A walking robot needs 400 soles a year, which grip indoor floors and soften each step; a stumble may bring 2.2 kN onto one heel. The sole is bonded to a metal foot plate 8 mm thick, whose underside is 20 mm above the floor. Seen from above, and measured from the ankle along the foot's middle, the plate's outline runs round circles of 36 mm radius 48 mm behind, 44 mm radius 100 mm ahead and 34 mm radius 132 mm ahead, and narrows to 72 mm near the ankle. Its metal edge must not touch furniture. The sole may stand out by up to 6 mm round the plate, and left and right plates are alike.

Grip, cushioning and a shape repeated 400 times a year point to pressed natural rubber. The plate is symmetrical, so one two-part mould serves both feet.

The sole is a shallow dish. Its rim, nearly 4 mm thick, wraps the plate's edge and stands 2 mm above it, with 0.2 mm all round for glue. That makes it 258 mm long and 96 wide.

Under the plate, 18 round cells, 16 mm across and 11 mm deep, let the rubber give. They open upward like the dish, so the upper mould half pulls straight out. About 9 mm of rubber remains below them, less over a groove. Under the plate's heel roughly 3,200 mm² stays solid, so a stumble presses it with about 0.7 MPa.

Seven cross grooves, 2.5 mm deep and tapered to leave the mould, give tread. A hollow 8 mm deep separates heel from forefoot, so the foot stands on two areas and does not rock on a small bump between them. The lower edge is rounded by 5 mm.

The model, in CadQuery:

```python
"""Sole. The origin is where the ankle's axes cross, 55 above the floor; the toe points to -y, and z is up."""

import math
import cadquery as cq

ANKLE_HEIGHT = 55
FOOT_TOP, FOOT_PLATE = -27, 8
SOLE_OUTLINE = ((0, 48, 40), (0, -100, 48), (0, -132, 38))  # circles at heel, ball and toe
WELT, WELT_Z = 1.5, -40  # a step runs round the sole


def belt(z, *wheels):
    """The outline, at height z, of a belt that runs anticlockwise round circles (u, v, r); a negative radius presses it in."""
    spans = []
    for (u0, v0, r0), (u1, v1, r1) in zip(wheels, wheels[1:] + wheels[:1]):
        angle = math.atan2(v1 - v0, u1 - u0) - math.asin((r1 - r0) / math.hypot(u1 - u0, v1 - v0))
        x, y = math.sin(angle), -math.cos(angle)
        spans.append(((u0 + x * r0, v0 + y * r0), (u1 + x * r1, v1 + y * r1)))
    sketch = cq.Workplane("XY", origin=(0, 0, z)).moveTo(*spans[0][0])
    for (_, b), (c, _) in zip(spans, spans[1:] + spans[:1]):
        sketch = sketch.lineTo(*b).tangentArcPoint(c, relative=False)
    return sketch.close()


def cut_across(part, *corners):
    """Cuts a polygon, given in y and z, through the whole width."""
    return part.cut(cq.Workplane("YZ").polyline(corners).close().extrude(60, both=True))


def sole_outline(z, inset):
    heel, ball, toe = ((x, y, r - inset) for x, y, r in SOLE_OUTLINE)
    return belt(z, heel, (-340, -5, -300 - inset), ball, toe, ball, (340, -5, -300 - inset))


def sole_hollow():
    """The bed of the foot plate, and the cushioning cells under it"""
    bed = FOOT_TOP - FOOT_PLATE
    cells = (
        cq.Workplane("XY", origin=(0, 0, -46))
        .pushPoints([(x, y) for x in (-22, 0, 22) for y in (-134, -112, -90, -68, 34, 56)])
        .circle(16 / 2)
        .extrude(bed + 46)
    )
    return sole_outline(bed, 3.8).extrude(FOOT_TOP + 2 - bed).union(cells)


part = sole_outline(WELT_Z, 0).extrude(FOOT_TOP + 2 - WELT_Z)
part = part.union(sole_outline(-ANKLE_HEIGHT, WELT).extrude(WELT_Z + ANKLE_HEIGHT))
part = part.faces("<Z").edges().fillet(5)
part = cut_across(part, (-45, -56), (16, -56), (14, -47), (-14, -47))  # the waist before the heel
for y in (-140, -120, -100, -80, -60, 36, 56):
    part = cut_across(part, (y - 2.5, -56), (y + 2.5, -56), (y + 1.5, -52.5), (y - 1.5, -52.5))

result = part.cut(sole_hollow())
```
